This carriage joins a robot's work table to four guide blocks, under a fixed cover that keeps adhesive off the guides. Measured from its centre and the blocks' top faces, the blocks sit at ±22 mm along and ±33 mm across, each with four M3 threads, 4 mm deep, spaced 20 x 25 mm; a belt clamp hangs from two M3 screws on the centre line at 1 and 13 mm; the table takes M4 screws at ±30 mm along and ±79.5 mm across, with skirts hanging from ±84 mm; and the cover, ±73 mm wide, has its underside 9 mm up. It carries 11 kg of work and 130 N of belt pull, and travels 512 mm between buffers whose faces stand 588 mm apart, from 0 to 8 mm up; 400 are needed a year.

The carriage has to slip under the cover and still hold the table outside it. A flat plate does both, so I mill it from 6061-T6.

It is 7 mm thick, which leaves 2 mm under the cover. The buffers set its length: 588 - 512 = 76 mm. Its width of 167 mm stops 0.5 mm short of each skirt.

The table's feet stand 34 mm outside the last block screws. Four counterbores of 6.5 mm leave 50 mm of width there. With 54 N on each side, the bending stress is 54 x 34 / (50 x 7² / 6) = 4.5 MPa, so strength is no concern.

The block and clamp screws sit in counterbores 2.2 mm deep, which hides button heads of 1.65 mm from the cover. That leaves 4.8 mm of plate under the heads, so an M3 x 8 screw enters the block by 3.2 mm and cannot bottom. The table's M4 threads go right through.

The model, in CadQuery:

```python
"""X carriage. Its centre is x = y = 0, with x along the travel; the blocks' top faces lie at z = RIDE, not at z = 0."""

import cadquery as cq

BOTH = (-1, 1)
CLEAR = {3: 3.4, 4: 4.5, 5: 5.5, 6: 6.6, 8: 9.0}
COUNTERBORE = {3: 6.5, 4: 8.0, 5: 10.0}
RIDE = 24.5
CLAMP_SCREWS = (-6, 6)
RAIL = {12: (8, 25, 13, 27, 20), 15: (10, 40, 16, 32, 25)}  # rail height and pitch; height, width and hole spacing of the block
BLOCK = {"12C": (12, 34.7, 15), "12H": (12, 45.4, 20), "15C": (15, 42.1, 20)}  # rail size, length, hole spacing along it
X_RAIL_Y = 33
X_BLOCK_X = 22
X_CLAMP = 7
X_CARRIAGE, X_SUNK = (76, 167, 7), 2.2
TABLE_SCREWS = [(sx * 30, sy * 79.5) for sx in BOTH for sy in BOTH]


def block_holes(kind, x=0, y=0):
    size, _, along = BLOCK[kind]
    return [(x + sx * along / 2, y + sy * RAIL[size][4] / 2) for sx in BOTH for sy in BOTH]


X_BLOCKS = [(sx * X_BLOCK_X, sy * X_RAIL_Y) for sy in BOTH for sx in BOTH]
X_BLOCK_HOLES = [p for x, y in X_BLOCKS for p in block_holes("15C", x, y)]

length, width, t = X_CARRIAGE
carriage = (
    cq.Workplane("XY", origin=(0, 0, RIDE))
    .box(length, width, t, centered=(True, True, False))
    .edges("|Z")
    .fillet(2)
    .faces(">Z")
    .workplane(origin=(0, 0, 0))
    .pushPoints(X_BLOCK_HOLES + [(X_CLAMP + x, 0) for x in CLAMP_SCREWS])
    .cboreHole(CLEAR[3], COUNTERBORE[3], X_SUNK)
    .pushPoints(TABLE_SCREWS)
    .hole(4)
)

result = carriage
```
